**Background:** a traditional wardrobe has an upright column at each end of its front, beside the doors. One design should serve both ends.

**Requirements**
- Stands on the front edge of a 16 mm side board, from 94 to 2,139 mm above the floor.
- Covers that edge and a 22 mm batten fixed to the side's inner face. The door opening begins at the batten's inner face.
- Overlaps the side's outer face by a few millimetres as a shadow line.
- The doors' front faces lie 22 mm ahead of the side's front edge; the column should finish flush with them.
- Vertical relief on the front, and no visible fixings.
- Carries no door load, only knocks and cleaning.
- Fitted at home with a screwdriver.
- 12,000 a year.

The neighbours add up to the width: 16 mm of side, 22 mm of batten and a 3 mm overlap make 41 mm. The thickness is 22 mm, to finish level with the doors.

I cut it from MDF, 2,045 mm long, then rout, bore and paint it. Three flutes form the relief. Each is an arc of 5 mm radius, 2 mm deep and 8 mm wide, at an 11 mm pitch, so one round-nosed cutter makes them all. They run right through, with no stopped ends to line up. The front edges have a 2 mm radius.

All fixings enter from the back: three bolts for cams in the side board, and two dowels for alignment. The bolt holes are 12 mm deep and leave 8 mm under a flute.

The holes are placed symmetrically about mid-length, so the same piece, turned end for end, fits the other side.

The part in CadQuery (millimetres):

```python
"""Pilaster, lying on its back: x runs along it from mid-length, y across it from its middle towards the doors, z from its back to its front."""

import cadquery as cq

HEIGHT = 2200
BOARD = 16
SIDE_SET = 3  # the sides stand this far inside the pilasters' outer edges
GLIDE_H = 4
PLINTH_H = 90
PILASTER_W, FLUTE_PITCH, FLUTE_R, PILASTER_R = 41, 11, 5, 2
PILASTER_T, FLUTE_DEPTH = 22, 2
CORNICE_H = 45
PITCH = 32
BOLT_PILOT, BOLT_HOLE = 5, 12
DOWEL_D = 8
DOWEL_IN = 10
DOWEL_AIR = 1
PILASTER_ROWS = (-29 * PITCH, 0, 29 * PITCH), (-28 * PITCH, 28 * PITCH)  # a joint's cams, then its dowels
BASE_Z, TOP_Z = GLIDE_H + PLINTH_H, HEIGHT - CORNICE_H - BOARD
FRONT_H = TOP_Z - BASE_Z
SIDE_Y = SIDE_SET + (BOARD - PILASTER_W) / 2  # the middle of the side's front edge


def holes(row, d, depth):
    return cq.Workplane("XY").pushPoints([(x, SIDE_Y) for x in row]).circle(d / 2).extrude(depth)


flutes = (
    cq.Workplane("YZ", origin=(-FRONT_H / 2, 0, PILASTER_T + FLUTE_R - FLUTE_DEPTH))
    .rarray(FLUTE_PITCH, 1, 3, 1)
    .circle(FLUTE_R)
    .extrude(FRONT_H)
)

bolt_row, dowel_row = PILASTER_ROWS
pilaster = (
    cq.Workplane("XY")
    .box(FRONT_H, PILASTER_W, PILASTER_T, centered=(True, True, False))
    .edges("|X and >Z")
    .fillet(PILASTER_R)
    .cut(flutes)
    .cut(holes(bolt_row, BOLT_PILOT, BOLT_HOLE))
    .cut(holes(dowel_row, DOWEL_D, DOWEL_IN + DOWEL_AIR))
)

result = pilaster
```
